Design the end piece that joins a threaded latch link to the pin of a hand lever. The latch holds a drone's arm open in flight.

Take the lever pin's axis as datum, with the link coming in square to it.

- The pin is hardened, 4 mm in diameter, and turns in this part whenever the lever moves.
- Two posts of the lever support the pin close by; the gap between them is 8.8 mm.
- The link ends 8 mm from the pin's axis in an M5 x 0.5 thread. A thin lock nut, 8 mm across flats, bears on this part 14 mm from the pin's axis.
- This part must not rotate while the link is turned to set the latch.
- Pull is up to 1.5 kN.
- Exposure: rain, wash water, agricultural chemicals.
- Quantity: 160,000 a year.

Hexagon bar, 8 mm across flats, gives nearly everything for one saw cut. Two flats sit between the posts with 0.4 mm on each side, and the pin keeps the piece from turning with the link. The bar also matches the lock nut, so one spanner size fits both.

The piece is 18 mm long. An M5 x 0.5 thread, 8 mm deep, enters one end. The pin's hole is reamed to 4.1 mm through the flats, and about 1.6 mm of metal remains between it and the tip of the tapping drill.

The weakest section lies beside the pin: 55 mm² of hexagon less 33 mm² of hole leaves 22 mm². At 1.5 kN that is about 67 MPa, easy for stainless 303. This grade also taps and reams cleanly. Its sulphur lets it pit sooner than 304 where chlorides from fertiliser stay on it; passivating only slows that, so the latch needs a rinse after spraying.

The model, in CadQuery:

```python
"""Latch eye, along z from the axis of the link's other pivot. The lever pin's axis, the brief's datum, lies at z = 61, parallel to y."""

import math
import cadquery as cq

TRUNNION_AT = (42, 52.6)
KNEE_AT = (103, 51)
LINK_FLATS = 8
LINK_THREAD = 5
LINK_FINE = 0.5
EYE_START = 47


def cos(a):
    return math.cos(math.radians(a))


def tan(a):
    return math.tan(math.radians(a))


def link_length():
    return math.dist(KNEE_AT, TRUNNION_AT)


def tapped_hole(d, depth, tap, tap_depth):
    """A drilled and tapped hole up from the eye's lower end, with the drill's point."""
    r, full = d / 2, tap / 2
    return (
        cq.Workplane("XZ", origin=(0, 0, EYE_START))
        .polyline([(0, 0), (full, 0), (full, tap_depth), (r, tap_depth), (r, depth), (0, depth + r / tan(59))])
        .close()
        .revolve(360, (0, 0), (0, 1))
    )


eye = (
    cq.Workplane("XY", origin=(0, 0, EYE_START))
    .polygon(6, LINK_FLATS / cos(30))
    .extrude(link_length() + 4 - EYE_START)
)

pin_hole = (
    cq.Workplane("XZ", origin=(0, 0, link_length()))
    .circle(4.1 / 2)
    .extrude(LINK_FLATS, both=True)
)

result = eye.cut(tapped_hole(LINK_THREAD - LINK_FINE, 9, tap=LINK_THREAD, tap_depth=8)).cut(pin_hole)
```
